We need the blade for the clockwise rotors (seen from above) of a spraying drone: eight per machine, 20,000 a year. They break often and the owner pays, so they must be cheap and all alike in balance.

Two blades form a propeller 533 mm across with a pitch of 178 mm. Each swings freely on an upright 6 mm steel pin, 22 mm from the shaft, and straightens by its own pull. Round the pin, the gap between the motor's cap and the hub clamp is 6.35 mm. It also holds two 0.5 mm washers, 16 mm across, and a wave washer that takes 0.85 mm.

At 4,700 rpm a blade lifts 25 N and pulls on its pin with about 760 N. In hover it turns at 3,500 rpm. Expect sun, spray and grit.

Cheap and equal blades mean injection moulding. PA6-GF30 is stiff and tough, and the mould gates at the root.

The root is 18 mm wide and 4.5 mm thick, which is what the washers leave of the gap. Its hole is 6.25 mm, so it turns freely. Beside the hole, 760 / ((18 - 6.25) x 4.5) = 14 MPa.

From the pivot the blade is 244.5 mm long. From 102 mm off the shaft outward the angle follows the pitch: 15.5° there, and atan(178 / (2π x 266)) = 6° at the tip. The chord is widest at 76 mm off the shaft, 47 / cos 19° = 50 mm (47 mm seen from above), and narrows to 14 mm at the tip. Thickness falls from 4.3 to 1.7 mm, which keeps the pull low.

The lift bends the root by about 25 N x 0.165 m = 4.1 N m. The blade therefore runs about 3 mm above the root's middle, and the pull takes back 760 N x 0.003 m = 2.3 N m. Both grow with speed squared, so this holds at every speed.

CAD program (FreeCAD, mm):

```python
"""Blade CW. The origin is on the pin's axis, in the middle of the root; x runs out to the tip and z up."""

import math
import FreeCAD as App
import Part
from FreeCAD import Vector


def tan(degrees):
    return math.tan(math.radians(degrees))


PROP_D = 533
BLADE_PIVOT = 22
ROOT_R = 9
ROOT_T = 4.5
POST_D = 6
BLADE_LEN = PROP_D / 2 - BLADE_PIVOT
BLADE_ROWS = [
    (7, 8.7, -8.7, 4.3, 3.4, 0, 0, 0),
    (17, 9.2, -10.5, 4.3, 2.6, 2, 0.2, 0.3),
    (30, 11, -22, 4.2, 1.4, 9, 1.8, 1.4),
    (42, 12.5, -32, 4.1, 1, 16, 3, 2.5),
    (54, 13, -34, 4, 1, 19, 3.2, 3.1),
    (80, 12.5, -31, 3.7, 1, 15.5, 3.2, 3.1),
    (130, 10.5, -24, 3.1, 0.9, 10.5, 3, 2.4),
    (190, 8, -16, 2.4, 0.9, 7.5, 2.6, 1.6),
    (BLADE_LEN, 5.5, -8.5, 1.7, 0.9, 6, 2.4, 0.9),
]
BLADE_STATIONS = 36


def blade_stations():
    """The blade's rows at even steps, on smooth curves that never overshoot them."""
    pairs = list(zip(BLADE_ROWS, BLADE_ROWS[1:]))
    rates = [[(v - u) / (b[0] - a[0]) for u, v in zip(a, b)] for a, b in pairs]
    slopes = [rates[0], *([2 * p * q / (p + q) if p * q > 0 else 0 for p, q in zip(a, b)] for a, b in zip(rates, rates[1:])), rates[-1]]
    for i in range(BLADE_STATIONS):
        span = BLADE_ROWS[0][0] + (BLADE_LEN - BLADE_ROWS[0][0]) * i / (BLADE_STATIONS - 1)
        k = sum(span > row[0] for row in BLADE_ROWS[1:-1])
        step = BLADE_ROWS[k + 1][0] - BLADE_ROWS[k][0]
        t = (span - BLADE_ROWS[k][0]) / step
        yield [(1 + 2 * t) * (1 - t) ** 2 * a + t * (1 - t) ** 2 * step * p + t * t * (3 - 2 * t) * b + t * t * (t - 1) * step * q
               for a, b, p, q in zip(*pairs[k], slopes[k], slopes[k + 1])]


def aerofoil(hand, span, lead, trail, thick, edge, angle, rise, camber):
    def side(bulge, lift):
        shape = ((0, 0), (0.1, 0.62), (0.3, 1), (0.55, 0.85), (0.8, 0.43), (1, 0))
        return [Vector(span, hand * (y := lead + (trail - lead) * f), rise + y * tan(angle) + 4 * camber * f * (1 - f) + lift + bulge * h) for f, h in shape]

    def spline(points):
        curve = Part.BSplineCurve()
        curve.interpolate(Points=points, Parameters=[0, 0.12, 0.32, 0.56, 0.8, 1])
        return curve.toShape()

    back, belly = side((thick - edge) / 2, edge / 2), side((edge - thick) / 2, -edge / 2)
    return Part.Wire([spline(back), Part.makeLine(back[-1], belly[-1]),
                      spline(belly), Part.makeLine(belly[0], back[0])])


hand = -1

z = -ROOT_T / 2
corners = [Vector(0, -ROOT_R, z), Vector(ROOT_R, -ROOT_R, z), Vector(ROOT_R, ROOT_R, z), Vector(0, ROOT_R, z)]
round_end = Part.Arc(corners[-1], Vector(-ROOT_R, 0, z), corners[0]).toShape()
outline = Part.Wire(Part.makePolygon(corners).Edges + [round_end])
root = Part.Face(outline).extrude(Vector(0, 0, ROOT_T))
root = root.cut(Part.makeCylinder(POST_D / 2 + 0.125, ROOT_T + 2, Vector(0, 0, z - 1)))

blade = Part.makeLoft([aerofoil(hand, *row) for row in blade_stations()], True, False, False, 8)

result = root.fuse(blade).removeSplitter()
Part.show(result)
```
